Computer, motor drivers and switchgear of a station patrol robot stand on this level floor, 507 mm above the ground, inside a round shell of 326 mm inner radius. Measured from the middle with y to the back, posts with M8 threads carry it at (±160, −200) and (±190, 150), and four more stand on it at (±250, ±40) under a 10 kg upper storey; a 200 N push on the camera head brings 102 N m fore and aft into those four. It also takes cable grommets for 40 mm holes at (±125, 100) and (0, −106), a 120 mm fan with screws on a 105 mm square at (160, −65), and about fifty M4 screws for units and shell brackets above and below; 60 are needed a year, and weight at this height makes the robot easier to tip.

The deck has to hold many small screws and stay light, so I choose 6.35 mm 6061-T6 plate, laser cut and tapped. That thickness gives an M4 thread 1.6 diameters, enough to do without nuts that nobody could reach once the deck is full. It weighs about 4.9 kg; steel of the same thickness would weigh three times that.

The push decides the strength. Each side takes 51 N m between supports 350 mm apart, so the largest bending moment is 51 × 200/350 = 29 N m. If only the strip of about 80 mm outside the fan carries it, the stress is 29,000 / (80 × 6.35²/6) = 54 MPa, far below yield.

The outline is a full disc of 308 mm radius, 18 mm clear of the shell, which puts metal under the bracket feet all round. All eight posts get 8.5 mm holes for M8 screws, and the fan blows through a 114 mm bore.

The part in CadQuery (millimetres):

```python
"""Lower deck."""

import math
import cadquery as cq

SKIN = [(340, 160), (337, 360), (330, 530), (317, 700), (304, 820), (288, 930), (266, 1037), (250, 1095), (228, 1150), (196, 1205), (160, 1246), (88, 1285), (0, 1300)]
WALL = 4


def both(bearing, z):
    return [(bearing, z), (-bearing, z)]


def four(bearing, z):
    return both(bearing, z) + both(180 - bearing, z)


DECK_T = 6.35
LOWER_R = 308
POST_HOLE = 8.5
LOWER_POSTS = [(-160, -200), (160, -200), (-190, 150), (190, 150)]
MIDDLE_POSTS = [(x, y) for y in (-40, 40) for x in (-250, 250)]
POWER_WAY = (-125, 100)
SIGNAL_WAY = (125, 100)
MOTOR_WAY = (0, -106)
WAY_D = 40
TAP_D = 4
BRACKET_W = 20
BRACKET_END = 9
BRACKET_EDGE = 7
# reach, bearings and heights, width of the foot
BRACKETS = {
    "Belly bracket": (86, both(23, 421), 60),
    "Side bracket": (42, four(46, 472), 32),
    "Waist bracket": (28, four(69, 547) + both(134, 547), 32),
}
CRANKED = ("Belly bracket",)  # these seat on the shell over BRACKET_W, the others over the width of their foot
SWITCH_PANEL_Y = 298
SWITCH_PANEL_W = 100
SWITCH_PANEL_FOOT = 35
# length, width, places
BOXES = {
    "Motor driver": (104, 76, [(-80, -172), (80, -172)]),
    "Converter 12V": (74, 60, [(-160, 25)]),
    "Converter 5V": (60, 46, [(160, 30)]),
    "Amplifier": (60, 46, [(-160, -45)]),
    "Inertial unit": (40, 36, [(-160, -100)]),
    "Slope sensor": (40, 36, [(195, 95)]),
    "Sonar hub": (180, 50, [(0, -165)]),
    "Computer": (150, 180, [(0, 12)]),
}
EAR_L = 12
FAN_BORE = 114
FAN_HOLES = 105
DECK_FAN = (160, -65)
RAIL_L = 290
RAIL_Y = 172
MINUS_X = -52
BONDING_SCREW = (MINUS_X, 232)

MERIDIAN = cq.Edge.makeSpline([cq.Vector(*p) for p in SKIN], tangents=[cq.Vector(-0.01, 1), cq.Vector(-1, 0)])


def crossing(value, low=0.0, high=1.0):
    """Where a value that is negative at low and positive at high passes zero."""
    for _ in range(30):
        middle = (low + high) / 2
        low, high = (middle, high) if value(middle) < 0 else (low, middle)
    return high


def skin_at(z):
    """The skin's radius at a height, and how far it leans inward there."""
    t = crossing(lambda t: MERIDIAN.positionAt(t).y - z)
    return MERIDIAN.positionAt(t).x, math.asin(-MERIDIAN.tangentAt(t).x)


def inside_skin(z, width):
    """The radius where something flat of that width seats on the hollow inside of a shell."""
    radius, lean = skin_at(z)
    depth = WALL + width**2 / (8 * (radius / math.cos(lean) - WALL))
    return radius - depth * math.cos(lean)


def grid(x, y, centre=(0, 0)):
    return [(centre[0] + s * x / 2, centre[1] + t * y / 2) for t in ((-1, 1) if y else (0,)) for s in ((-1, 1) if x else (0,))]


def turned(x, y, angle):
    """A point turned about the middle of the deck."""
    a = math.radians(angle)
    return (x * math.cos(a) - y * math.sin(a), x * math.sin(a) + y * math.cos(a))


def bracket_screws(name):
    reach, spots, foot = BRACKETS[name]
    width = BRACKET_W if name in CRANKED else foot
    return [
        turned(x, y, bearing - 90)
        for bearing, z in spots
        for x, y in grid(0, foot - 2 * BRACKET_EDGE, (inside_skin(z, width) - reach, 0))
    ]


def box_screws(name):
    length, width, spots = BOXES[name]
    return [hole for spot in spots for hole in grid(length + EAR_L, width - 20 if width > 70 else 0, spot)]


RAIL_SCREWS = grid(RAIL_L - 20, 0, (0, RAIL_Y))
SWITCH_PANEL_SCREWS = grid(SWITCH_PANEL_W - 2 * BRACKET_EDGE, 0, (0, SWITCH_PANEL_Y + BRACKET_END - SWITCH_PANEL_FOOT))
TAPS = [
    *[screw for name in BRACKETS for screw in bracket_screws(name)],
    *[screw for name in BOXES for screw in box_screws(name)],
    *grid(FAN_HOLES, FAN_HOLES, DECK_FAN),
    *RAIL_SCREWS,
    BONDING_SCREW,
    *SWITCH_PANEL_SCREWS,
]

result = (
    cq.Workplane("XY")
    .circle(LOWER_R)
    .pushPoints(LOWER_POSTS + MIDDLE_POSTS)
    .circle(POST_HOLE / 2)
    .pushPoints([POWER_WAY, SIGNAL_WAY, MOTOR_WAY])
    .circle(WAY_D / 2)
    .pushPoints([DECK_FAN])
    .circle(FAN_BORE / 2)
    .pushPoints(TAPS)
    .circle(TAP_D / 2)
    .extrude(DECK_T)
)
```
